- Joins the two lenses of a pair of rimless glasses over the nose and keeps them in line.
- Datum: mid-plane of the nose, at half lens height; x sideways, y toward the face, z up.
- It lies on the front of each lens at a mount centred on x ±13.2, y 0.5, z 5.8 mm. The lens surface there is turned 5.8°, its outer side forward.
- At each mount it carries two pins, 1.6 mm either side of the centre, which enter the lens. Their feet are hollowed to a 0.55 mm radius.
- A 0.8 mm pad arm leaves its back 7.4 mm along it on each side of the middle.
- Spreading the temples bends it with 43 N mm.
- Should be hardly visible; sweat, sun, no nickel.
- 40,000 a year.

The bending moment sets the section. In 1.3 mm round wire the modulus is π × 1.3³ / 32 = 0.216 mm³, so 43 N mm gives about 200 MPa. Beta titanium with a yield of 750 MPa springs back from that, and it holds no nickel. Wire of 1 mm would survive too, but it has only 35% of the stiffness, and the lenses would swing out of line as the temples spread.

One diameter throughout lets a wire former make it from straights and arcs. Each end has a straight seat, which starts 2.8 mm outside the mount's centre and runs past both pins, so the pins stand on straight wire. Between the seats the line rises in easy bends of 20, 30 and 20 mm radius to about 7 mm above the datum, a low arch that follows the lenses' upper half. The cut ends are rounded by 0.52 mm, since fingers and cleaning cloths pass over them. Lacquer goes on after welding.

CAD program (CadQuery, mm):

```python
"""Bridge."""

from math import asin, degrees, sin, tan
import cadquery as cq

LENS_W, LENS_GAP = 52, 19
FRONT_R = 130
LENS_WRAP = 4
INNER_MOUNT = (-22.2, 5.8)
BAR_END = 2.8  # from the middle of a mount to the end of its bar
BRIDGE_D = 1.3
BRIDGE_SEAT, BRIDGE_PEAK = 4.5, 7.5
BRIDGE_R = [20, 30, 20]
END_ROUND = 0.4


def mount(x, z):
    """A frame on the front of the lens, with y square into it."""
    return (
        cq.Location((0, FRONT_R, 0), (0, 0, 1), degrees(asin(x / FRONT_R)))
        * cq.Location((0, 0, 0), (1, 0, 0), -degrees(asin(z / FRONT_R)))
        * cq.Location((0, -FRONT_R, 0))
    )


def bridge_line(seat):
    """The bridge's axis: a straight seat on each lens, and the arch between them."""
    points = [*seat, cq.Vector(0, 0, BRIDGE_PEAK), *[cq.Vector(-p.x, p.y, p.z) for p in seat[::-1]]]
    edges = []
    start = points[0]
    for before, corner, after, radius in zip(points, points[1:], points[2:], BRIDGE_R):
        u = (before - corner).normalized()
        v = (after - corner).normalized()
        half = u.getAngle(v) / 2
        arc_start = corner + u * (radius / tan(half))
        arc_mid = corner + (u + v).normalized() * (radius / sin(half) - radius)
        arc_end = corner + v * (radius / tan(half))
        edges.append(cq.Edge.makeLine(start, arc_start))
        edges.append(cq.Edge.makeThreePointArc(arc_start, arc_mid, arc_end))
        start = arc_end
    edges.append(cq.Edge.makeLine(start, points[-1]))
    return cq.Wire.assembleEdges(edges)


LEFT_LENS = cq.Location(((LENS_GAP + LENS_W) / 2, 0, 0), (0, 0, 1), LENS_WRAP)

seat = [
    cq.Vector(*(LEFT_LENS * mount(*INNER_MOUNT) * cq.Location((x, -BRIDGE_D / 2, 0))).toTuple()[0])
    for x in (BAR_END, -BRIDGE_SEAT)
]
path = bridge_line(seat)

result = (
    cq.Workplane(cq.Plane(origin=seat[0], normal=seat[1] - seat[0]))
    .circle(BRIDGE_D / 2)
    .sweep(path)
    .faces("%PLANE")
    .edges()
    .fillet(END_ROUND * BRIDGE_D)
)
```
